An exhaust grille 10 mm thick sits flush in an opening in a polypropylene front plate, also 10 mm thick, and has to come out for cleaning. At each side of the opening, which is 247 mm high, a part behind the plate must back the grille and take its two M5 x 20 screws, which stand 12 mm inside the opening's side edge, 33 and 213 mm above its lower edge. A damper's rail behind the grille comes within 26 mm of that side edge; grille and damper weigh under 3 kg together, the air drawn past is damp with dilute chemicals, and the yearly need is 40.

The grille lies in the same plane as the plate round it, so its screws need something behind to bite in. A flat strip of polypropylene, 43 x 230 x 10 mm, is welded to the back of the plate, half on it and half across the opening.

Each half is 21.5 mm wide. The outer half gives the weld its seat. The inner half backs the grille's edge, holds the screws 9.5 mm from the strip's own edge, and stays 4.5 mm clear of the damper's rail.

The two holes are tapped M5 right through, 180 mm apart. A 20 mm screw passes 10 mm of grille and fills the strip's 10 mm, twice its diameter. That is ample for 30 N shared by four screws, and no metal insert is left in the damp air.

The strip is routed from sheet, with the holes in the same setting so that their pitch matches the grille.

CAD program (CadQuery, mm):

```python
"""Grille strip. Its origin lies on the opening's side edge, 123 mm above the lower edge; -x points into the opening and z toward the plate."""

import cadquery as cq

WALL = 10  # polypropylene sheet
GAP = 2  # round doors and loose panels
GRILLE = (-392, 392, 1105, 1348)
GRILLE_SCREW_X = 382
GRILLE_SCREW_Z = (1136, 1316)
GRILLE_STRIP = (43, 230)

screw_x = GRILLE_SCREW_X - GRILLE[1] - GAP
screw_pitch = GRILLE_SCREW_Z[1] - GRILLE_SCREW_Z[0]

strip = (
    cq.Workplane("XY")
    .rect(*GRILLE_STRIP)
    .pushPoints([(screw_x, -screw_pitch / 2), (screw_x, screw_pitch / 2)])
    .circle(5 / 2)
    .extrude(WALL)
)

result = strip
```
